This shaft crosses the lower end of a digging arm and carries a cutter ring on each side. Distances are from the middle of the drive gear, the same both ways, in mm.

- Drive gear: bore 44, hub from 0 to 23, two 12 × 8 keys opposite each other.
- Taper roller bearings 30208, bore 40: inner rings from 23 to 41.
- Seal sleeve and dirt guard, bore 40: from 41 to 60.
- Cutter hub, bore 38: from 60 to 130, two 10 × 8 keys. It is clamped inward against guard, sleeve and bearing.
- A jam brings up to 892 N m, perhaps all to one ring. The blade then pushes with 3.35 kN at a radius of 266, up to 179 out.
- Oil inside, wet soil outside. 200 a year.

Worst is a jam on one outermost blade. At the start of the hub's keyways, 63 mm out, it bends the shaft by 3.35 kN × 116 mm = 389 N m and twists it by 892 N m. With both keyways taken off, a 38 mm section has about 98 MPa of bending and 96 MPa of shear, together some 193 MPa. Tempered 42CrMo4 bears that with room for shocks.

Both halves are alike and step down from the middle: 44.04 mm for the pressed gear, 40.01 mm for the bearings, 37.97 mm for the hubs. The gear passes over the bearing seat without scraping it.

Gear and hubs each have two keyways, opposite each other, which share the shock. The step to each hub's seat lies 1 mm short of the hub, and the shaft ends 2 mm inside it. An M10 screw in each end therefore clamps the whole stack up to the bearing.

The part in CadQuery (millimetres):

```python
"""Cutter shaft. The gear is pressed on; gear and hubs have two keys each."""

import cadquery as cq

SIDES = (1, -1)  # right, left
TIGHT = 0.04  # the pressed gear's seat over its bore
SEAT = 0.01  # k5 under a bearing
LEAD_IN = 0.8
B30208 = (40, 80, 19.75, 18, 16)  # bore, outside, in all, inner ring, outer ring
SHOULDER_GAP = 1  # each hub is clamped on a seal sleeve and its bearing, so far short of the shaft's step
KEY_10 = (10, 8, 5)
KEY_12 = (12, 8, 5)
KEY_HUB = 50
KEY_GEAR = 40
END_TAP, END_TAP_DEPTH = 10, 26  # in the end of a shaft
T_SEAT = 23
CUTTER_SEAT = 44
CUTTER_BORE = 38
X_CUTTER_HUB = 60
X_CUTTER_END = 130


def steps(start, rows):
    """The outline (r, z) of a row of (diameter, z where it ends)."""
    points, z = [], start
    for d, end in rows:
        points += [(d / 2, z), (d / 2, end)]
        z = end
    return points


def shaft_keyway(d, key, length, middle):
    plane = cq.Plane(origin=(round(d) / 2 - key[2], 0, middle), xDir=(0, 0, 1), normal=(1, 0, 0))
    return cq.Workplane(plane).slot2D(length, key[0]).extrude(key[1])


def shaft(start, rows, keyways=()):
    """A stepped shaft along z, with keyways of (diameter, key, length, middle) and tapped ends."""
    bar = (
        cq.Workplane("XZ")
        .polyline([(0, start), *steps(start, rows), (0, rows[-1][1])])
        .close()
        .revolve(360, (0, 0), (0, 1))
        .faces(">Z").workplane().hole(END_TAP, END_TAP_DEPTH)
        .faces("<Z").workplane().hole(END_TAP, END_TAP_DEPTH)
        .faces("<Z or >Z").edges().chamfer(LEAD_IN)
    )
    for keyway in keyways:
        bar = bar.cut(shaft_keyway(*keyway))
    return bar


X_CUTTER_KEY = X_CUTTER_HUB + 28
CUTTER_KEYWAYS = [(CUTTER_SEAT, KEY_12, KEY_GEAR, 0)] + [(CUTTER_BORE, KEY_10, KEY_HUB, side * X_CUTTER_KEY) for side in SIDES]

end, step, journal, hub = X_CUTTER_END - 2, X_CUTTER_HUB - SHOULDER_GAP, B30208[0] + SEAT, CUTTER_BORE - 0.03
rows = [(hub, -step), (journal, -T_SEAT), (CUTTER_SEAT + TIGHT, T_SEAT), (journal, step), (hub, end)]
bar = shaft(-end, rows, CUTTER_KEYWAYS)
for keyway in CUTTER_KEYWAYS:
    bar = bar.cut(shaft_keyway(*keyway).rotate((0, 0, 0), (0, 0, 1), 180))

result = bar
```
